Please design the journal for a small latch roller. The roller is 16 mm across and 8 mm wide, and turns on a full-complement needle bush 8 x 12 x 8 mm, whose needles run directly on your part. It sits against one face of a hardened ratchet wheel, 12 mm thick, which has a reamed 7 mm hole for it. Nothing may stand out of the wheel's other face, which runs 0.2 mm from a bearing sleeve.

The roller holds back a charged spring. Normally that is 320 N across the journal, but 2.2 kN if the charging motor fails to switch off. It lands on its latch once per operation, 10,000 times in all, in grease inside a closed box. The roller must stay on without play beyond a few tenths. One per breaker, 1,500 a year.

Needles that run on the journal need a hard, ground surface, while blows need a tough core. That points to 16MnCr5, turned, case-hardened and ground.

The journal is 7.99 mm across and 8.2 mm long, so the 8 mm roller has 0.2 mm of side play. A head 12 mm across and 2 thick keeps roller and bush on.

The foot is 7.03 mm across, a press fit in the 7 mm hole. It is 11 mm long, so it ends 1 mm inside the wheel's far face. The step from 7 to 8 mm seats on the wheel and sets the depth.

The worst load acts about 4.1 mm from the wheel: 2,200 x 4.1 = 9 N m. In the 7 mm foot, with a section modulus of 34 mm³, that gives about 265 MPa, which the core can carry. In normal use it is a seventh of that.

The model, in OpenSCAD:

```openscad
// Roller stud.

$fn = 96;

STUD_D = 8;
ROLLER_SEAT = 7;
RATCHET_T = 12;
LEVER_T = 8;
RACEWAY = 0.01;
STUD_PRESS = 0.03;

grip = LEVER_T + 0.2;
play = RACEWAY;
seat = ROLLER_SEAT;
depth = RATCHET_T - 1;

head_d = 12;
head_t = 2;
size = 0.5;  // chamfer of the outer rims at both ends

module stud() {
    seat_r = (seat + STUD_PRESS) / 2;
    grip_r = (STUD_D - play) / 2;
    head_r = head_d / 2;
    top = grip + head_t;

    rotate_extrude()
        polygon([
            [0, -depth],
            [seat_r - size, -depth],
            [seat_r, -depth + size],
            [seat_r, 0],
            [grip_r, 0],
            [grip_r, grip],
            [head_r, grip],
            [head_r, top - size],
            [head_r - size, top],
            [0, top]
        ]);
}

stud();
```
